Please design the holder for a laser sensor that looks for stair edges ahead of a reception robot's wheel. Four a year; one part must serve left and right.

It mounts on a vertical 1.9 mm wall with two 3.4 mm holes, 14 mm apart on a line that dips 35° forward. Their midpoint on the wall's outer face is datum. The sensor weighs 12 g and measures 11 × 32 × 20 mm. It has two M3 threads 25.4 mm apart through its 11 mm thickness, 17 mm behind its window. Its 32 mm side points outward.

Centre its threads 28 mm out from the datum. Its lower side lies 16 mm above the hole line, square to it. The beam follows that line, splayed 12° outward.

A tyre turns 7 mm from the wall. Below the hole line, stay within 5 mm of the wall.

The sensor weighs almost nothing, so the bracket's job is to hold two mirrored angles. I make it an L, laser-cut from 3.04 mm 5052 aluminium and bent once. That gauge gives an M3 thread six turns, so the foot is tapped and needs no nuts beside the tyre.

The foot is 22 mm long with its threads 16 mm from the corner, which puts the shelf's face at the required height. The shelf reaches 47 mm out and is 26 mm wide.

Two slots, centred 15.6 and 40.4 mm from the wall, take the sensor's screws. Their end centres lie 2.64 mm either side of the middle. With the screws pushed to opposite ends, the sensor stands within 1° of its 12°; the other pair of ends gives the other hand. No protractor is needed.

The turned sensor's nearest corner stays 11.7 mm from the wall, clear of the bend, which ends at 7 mm.

The part in CadQuery (millimetres):

```python
"""Sensor bracket. Its foot lies on z = 0 along +y; the ends of its slots give the left and the right floor sensor their splay.

z = 0 is the wall's outer face, z points outward and y down, square to the hole line. The brief's datum is at (0, 16, 0).
"""

import math

import cadquery as cq

thin = 1.9
thick = 3.04
bend_radius = {thin: 2, thick: 4}
clear = {2: 2.4, 2.5: 2.9, 3: 3.4, 4: 4.5, 5: 5.5, 6: 6.6}  # ISO 273 clearance holes
sensor_screws = [(0, -12.7), (0, 12.7)]
sensor_splay = 12
shelf_size = (26, 22, 47)
shelf_screws = [(-7, 16), (7, 16)]
shelf_reach = 28


def drill(body, plane, points, d, depth):
    """Holes into the body, down from the plane."""
    return body.cut(plane.pushPoints(points).circle(d / 2).extrude(-depth))


def angle(foot, leg, t):
    """The section of a bent L, with its outer corner at the origin."""
    r = bend_radius[t]
    return (
        cq.Workplane("YZ")
        .moveTo(foot, 0)
        .lineTo(foot, t)
        .lineTo(r + t, t)
        .tangentArcPoint((t, r + t), relative=False)
        .lineTo(t, leg)
        .lineTo(0, leg)
        .lineTo(0, r + t)
        .tangentArcPoint((r + t, 0), relative=False)
        .close()
    )


length, foot, leg = shelf_size
splay = math.radians(sensor_splay)
screw_x = sensor_screws[1][1] * math.sin(splay)
screw_y = sensor_screws[1][1] * math.cos(splay)

p = angle(foot, leg, thick).extrude(length / 2, both=True)
p = p.edges("|Y and >Z").fillet(4)
p = drill(p, cq.Workplane("XY", origin=(0, 0, thick)), shelf_screws, 3, thick)
slots = (
    cq.Workplane("XZ")
    .pushPoints([(0, shelf_reach - screw_y), (0, shelf_reach + screw_y)])
    .slot2D(2 * screw_x + clear[3], clear[3])
    .extrude(-thick)
)

result = p.cut(slots)
```
